- Fixed centre of a small brushless motor with an outer rotor. Datum: z = 0 on the drone arm's top face.
- The arm is 4 mm thick, with four 2.2 mm holes on a 12 mm circle. A 5.5 mm hole on the motor's axis clears the shaft's end and its 4 mm clip, which turn below z = 0.
- Wound stator: 6.6 mm bore, 6 mm tall, underside at z = 4.8. Its coils hang 1.1 mm lower. A 1.8 mm peg under it, at radius 4.35, sets where the leads leave.
- Two bearings, 2 x 5 x 2.5 mm: one flush with z = 0, one with its top at z = 12.1. They must be replaceable.
- The rotor runs 0.2 mm outside the stator. It pulls up with 4.2 N on the lower bearing's inner ring; peak torque is 0.05 N m.
- 1,200 a year.

An air gap of 0.2 mm leaves little room for error, so the tube and both bearing seats are turned true to one axis, from 6061 aluminium.

The seats are 4.99 mm for a light press. Between them the bore narrows to 4.2 mm, which leaves a 0.4 mm step. The rotor's pull drives the lower bearing up against that step, so thrust does not rely on the press fit. Through the open bore, a thin pin set askew drives either bearing out.

The tube is 6.56 mm outside, with 0.02 mm all round for the stator's adhesive. A 7.6 mm boss carries the stator at z = 4.8.

Four milled lugs, 4 mm wide and 3 mm thick, are tapped M2. A 7 mm screw through the arm ends flush with their tops, 0.7 mm below the coils. A groove in the boss takes the stator's peg at 45 degrees to the lugs, so the leads leave between two of them.

The model, in CadQuery:

```python
"""Motor base."""

import cadquery as cq

M2 = 2
MOTOR_PCD = 12
BASE_D, BASE_T, LUG_W, LUG_ROOT_R = 16, 3, 4, 2.8
BOSS_D, TUBE_D, TUBE_TOP, STEP_D = 7.6, 6.56, 12.1, 4.2
KEY_D = 2
KEY_AT = 4.35
KEY_ANGLE = 45
BEARING_OD = 5
BEARING_W = 2.5
BEARING_SEAT = BEARING_OD - 0.01  # N7
STATOR_Z = 4.8


def lug_cross():
    return (
        cq.Workplane("XY")
        .slot2D(BASE_D, LUG_W)
        .extrude(BASE_T)
        .union(cq.Workplane("XY").slot2D(BASE_D, LUG_W, 90).extrude(BASE_T))
        .edges("|Z")
        .edges(cq.selectors.BoxSelector((-LUG_W, -LUG_W, 0), (LUG_W, LUG_W, BASE_T)))
        .fillet(LUG_ROOT_R)
    )


base = (
    lug_cross()
    .union(cq.Workplane("XY").circle(BOSS_D / 2).extrude(STATOR_Z))
    .union(cq.Workplane("XY").circle(TUBE_D / 2).extrude(TUBE_TOP))
    .edges(">Z")
    .chamfer(0.2)
    .faces(">Z")
    .workplane(origin=(0, 0, TUBE_TOP))
    .hole(STEP_D)
)

for end in (">Z", "<Z"):
    base = (
        base.faces(end)
        .workplane(origin=(0, 0, 0))
        .cskHole(BEARING_SEAT, BEARING_SEAT + 0.3, 90, depth=BEARING_W)
    )

base = (
    base.faces("<Z")
    .workplane(origin=(0, 0, 0))
    .polarArray(MOTOR_PCD / 2, 0, 360, 4)
    .hole(M2)
)

key = (
    cq.Workplane("XY")
    .polarArray(KEY_AT, KEY_ANGLE, 360, 1)
    .circle(KEY_D / 2)
    .extrude(STATOR_Z)
)

result = base.cut(key)
```
